Tyres for the two driven wheels of a golf trolley: 6,000 a year. They must never go flat, since courses have thorns.

The rim is plastic, 214 mm in diameter and 76 mm wide. A ridge runs round its middle, 1.8 mm high, 2 mm wide at the root and 1.2 mm at the tip. On each side of it thirty low ribs stand about 1 mm proud. The axle must end up about 122 mm above the ground. Chassis parts begin 45 mm inboard of the wheel's middle, and the tyre may reach 50 mm outboard.

Each tyre carries up to 306 N and passes 14 N m from rim to ground, in both directions. It must not creep round the rim or walk off it when the trolley turns on the spot. It runs on grass, gravel and tarmac at walking pace, and should leave no ruts. A workshop should be able to change it without glue.

Solid natural rubber cannot go flat, and at walking pace it does not get hot. The tyre is pressed round a core and stripped off by stretching.

Its bore is made 3 percent smaller than the rim, so it grips without glue. With a modulus of 3 MPa, its 15 x 80 mm section then pulls with some 100 N. That presses on the rim with 2 pi x 100 = 630 N in all. At a friction of 0.4 this holds 250 N, and 14 N m at the rim need 131 N. 

A groove in the middle of the bore takes the ridge and keeps the tyre from walking off.

The outside is moulded at 238 mm and grows about 6 mm on the rim, to 244 mm; the width is 80 mm. That puts the axle some 122 mm above the ground, less the little that the load flattens. Moulded at 244 mm, the tyre would put it some 125 mm up, and so up to 3 mm too high. The tread is crowned by 2.5 mm, with shoulders rounded to 12 mm so that they scuff less in a turn. It has no pattern; its grip on wet grass needs a test.

The model, in CadQuery:

```python
"""Rear tyre. Solid rubber, stretched over the rim's ridge and ribs."""

from math import radians, tan
import cadquery as cq

REAR_D = 238  # as moulded; it grows to 244 on the rim
REAR_W = 80
REAR_RIM = 214
STRETCH = 0.03
RIDGE_H = 1.8
RIDGE_ROOT = 2
RIDGE_TIP = 1.2
DRAFT = 0.6


def slope(height, draft=DRAFT):
    return abs(height) * tan(radians(draft))


r, half, seat = REAR_D / 2, REAR_W / 2, REAR_RIM / 2 * (1 - STRETCH)

flank = (RIDGE_ROOT - RIDGE_TIP) / 2
root = (RIDGE_ROOT + flank) / 2
tip = root - flank * (RIDGE_H + 1) / RIDGE_H

section = (
    cq.Sketch()
    .segment((r - 2.5, half), (seat - slope(REAR_W), half))
    .segment((seat, -half))
    .segment((r - 2.5, -half))
    .arc((r - 2.5, -half), (r, 0), (r - 2.5, half))
    .assemble()
    .vertices(">X")
    .fillet(12)
    .reset()
    .polygon(
        [
            (seat - 1, -root),
            (seat + RIDGE_H, -tip),
            (seat + RIDGE_H, tip),
            (seat - 1, root),
            (seat - 1, -root),
        ],
        mode="s",
    )
)

tyre = cq.Workplane("XZ").placeSketch(section).revolve(360, (0, 0, 0), (0, 1, 0))

result = tyre
```
